- Purpose: keeps a belt pulley from sliding along its shaft toward a ball bearing.
- Measured from the pulley's middle plane: the hub's end face is at 22 mm, and the bearing's inner ring at 40 mm.
- The shaft between them is 40.03 mm in diameter. At 40 mm it steps down to 35, and the bearing's inner ring must seat on that step.
- The inner ring's face is 42.4 mm across; outside it the bearing's seal lies 0.6 mm deeper.
- There is one spacer on each of two shafts. On the lower, the hub is the pulley's own; on the upper, it is the inner ring of a freewheel inside the pulley. Both are bored 40 mm and pressed on the shaft.
- Shaft, hub, spacer and the bearing's inner ring turn together at 2,283 rpm. The seal stands still.
- Side force from the belt: allow 200 N, either way.
- 60 a year.

The bearing has to seat on the shaft's step, so the spacer must never hold it off. I finish it to 17.95 mm for an 18 mm gap. The pulley is held by its press fit, but if it creeps it can move only 0.05 mm, which a toothed belt doesn't notice.

That 0.05 mm is too little for a spacer made to a fixed length: if the hub comes out 0.1 mm too long, as can happen in ordinary turning, the bearing is held 0.05 mm off its step. So I turn the spacer 0.5 mm too long at first, to 18.45 mm, and the model below has that length. Measure the gap on each shaft once the hub is pressed home, and face the spacer to 0.05 mm less before it goes on. Facing takes the chamfers and the blacking off that end, so chamfer both its edges 0.3 mm again and oil the bare face.

The bore is 40.1 mm, so it slides over the ground shaft by hand. At 44.5 mm outside, it overlaps the full width of ring that shows beyond the shaft. It also reaches past the ring's edge, but the seal lies deeper there and is not touched.

The contact is narrow, about 110 mm², yet 200 N gives only 2 MPa. With that little play the hard bearing ring can tap on the spacer, so I turn it from 42CrMo4 rather than aluminium, and blacken it against rust.

The part in FreeCAD (millimetres):

```python
"""Pulley spacer."""

import FreeCAD as App
import Part
from FreeCAD import Vector

CAGE_HALF = 60
PULLEY_SEAT, PULLEY_HUB = 40, 44  # on both shafts: diameter and length
CAGE_BOSS = 20
SHOULDER = CAGE_HALF - CAGE_BOSS
STOCK = 0.5  # left on the length: on assembly each spacer is faced to 0.05 less than its own shaft's gap

start = Vector(0, 0, PULLEY_HUB / 2)
length = SHOULDER - 0.05 + STOCK - PULLEY_HUB / 2

outside = Part.makeCylinder((PULLEY_SEAT + 4.5) / 2, length, start)
bore = Part.makeCylinder((PULLEY_SEAT + 0.1) / 2, length, start)
piece = outside.cut(bore)

# both rims, outside and in the bore
rims = [e for e in piece.Edges if isinstance(e.Curve, Part.Circle)]
piece = piece.makeChamfer(0.3, rims)

result = piece
Part.show(result)
```
